- Fine filter of a bench fume extractor: hold back 95% of 0.3 micron particles at up to 40 m³/h, with little resistance.
- It sits in a card frame 163.6 mm square inside. Take the top of the carbon layer under it as z = 0. The frame's upper flange starts at z = 17 and leaves a window 150 mm square.
- Air passes downward.
- Along two opposite frame walls, resin is poured 4 mm thick over the full 17 mm height. It must seal this part's ends and needs a way in behind them.
- The other two walls are flat card for a glue line of 0.2 mm.
- A droplet filter lies upstream; solder smoke still arrives.
- Worst pressure across it, when clogged: 450 Pa.
- Output: 20,000 extractors a year, one in each.

A flat sheet behind the window would have only 0.15 × 0.15 = 0.0225 m². Pleating one length of fine nonwoven felt gives 68 legs, 16 mm high and 160.6 mm long: about 0.175 m². At 40 m³/h, or 0.0111 m³/s, air then crosses the felt at 0.0111/0.175 = 0.06 m/s, which keeps resistance low.

The felt is 0.4 mm thick and the legs stand at 2.43 mm pitch, so about 2 mm stays open between them. More legs would add area but narrow these channels. The folds are round, with a 1 mm inner radius, so the felt is not creased sharply.

Bare felt has nothing to hold its legs apart over the 155.6 mm between the two resin beds, and the pressure can push them together and shut the channels on the outlet side. So the felt gets hot-melt spacer beads on both faces before it is pleated: about 1 mm high and 1.5 mm wide, in five lines square to the folds and 26 mm apart, so that facing beads meet in each gap. They run the way the air flows in the channels and cover only 3.5% of the felt. Each bead is 12 mm long and the lines break at each fold, as beads over and under the folds would make the pack 18 mm high in 17. The two faces glued to the card stay bare, for their glue line is only 0.2 mm.

The pack is 163.2 mm wide, and its two end legs lie flat against the card for gluing. The pleat ends stop 1.5 mm short of the other walls. Resin runs in behind them and grips the last 2.5 mm. With 16 mm of height in 17, it can also run over and under the folds.

Capture, and whether the legs stay apart at 450 Pa, are to be tested.

CAD program (CadQuery, mm):

```python
"""HEPA filter."""

import cadquery as cq

FRAME_W = 166.6
FRAME_H = 29
FRAME_T = 1.5
FRAME_IN = FRAME_W - 2 * FRAME_T
SEAM = 0.2  # glue line at the end pleats
SCRIM_T = 0.5
COMB_H = 9.5
POTTING_H = FRAME_H - FRAME_T - COMB_H - 2 * SCRIM_T
POTTING_T = 4
PLEAT_DIP = 2.5
PACK_W, PACK_L, PACK_H = FRAME_IN - 2 * SEAM, FRAME_IN - 2 * (POTTING_T - PLEAT_DIP), POTTING_H - 1
MEDIA_T, PLEAT_LEGS = 0.4, 68
PLEAT_PITCH = (PACK_W - MEDIA_T) / (PLEAT_LEGS - 1)
PLEAT_R = (PLEAT_PITCH - MEDIA_T) / 2
PLEAT_LEG = PACK_H - 2 * (PLEAT_R + MEDIA_T)
BEAD_LINES, BEAD_PITCH = 5, 26  # hot-melt spacers between the legs
BEAD_W, BEAD_L = 1.5, 12  # they end short of the folds


def make_hepa_filter():
    """Pleats along y; both end legs are glued flat to the frame's walls.

    Here z = 0 is the pack's mid-height, 8.5 mm above the top of the carbon layer.
    """
    pack = cq.Workplane("XZ", origin=(0, PACK_L / 2, 0)).moveTo(-PACK_W / 2 + MEDIA_T, PLEAT_LEG / 2)
    # Along one face of the media to the right, then back along the other
    for way in (1, -1):
        for leg in range(PLEAT_LEGS):
            end = -1 if leg % 2 == 0 else 1  # the legs run down and up in turn
            x = way * (leg - (PLEAT_LEGS - 1) / 2) * PLEAT_PITCH + end * MEDIA_T / 2
            if leg == 0:
                pack = pack.lineTo(x, PLEAT_LEG / 2)
            pack = pack.lineTo(x, end * PLEAT_LEG / 2)
            if leg < PLEAT_LEGS - 1:
                r = PLEAT_R + MEDIA_T if way * end < 0 else PLEAT_R
                pack = pack.threePointArc(
                    (x + way * r, end * (PLEAT_LEG / 2 + r)),
                    (x + way * 2 * r, end * PLEAT_LEG / 2),
                )
    # Facing beads meet in each gap, so a bar through the legs draws a whole line; the glued faces stay bare
    beads = cq.Workplane("XY").rarray(1, BEAD_PITCH, 1, BEAD_LINES).box(PACK_W - MEDIA_T, BEAD_W, BEAD_L)
    return pack.close().extrude(PACK_L).union(beads)


result = make_hepa_filter()
```
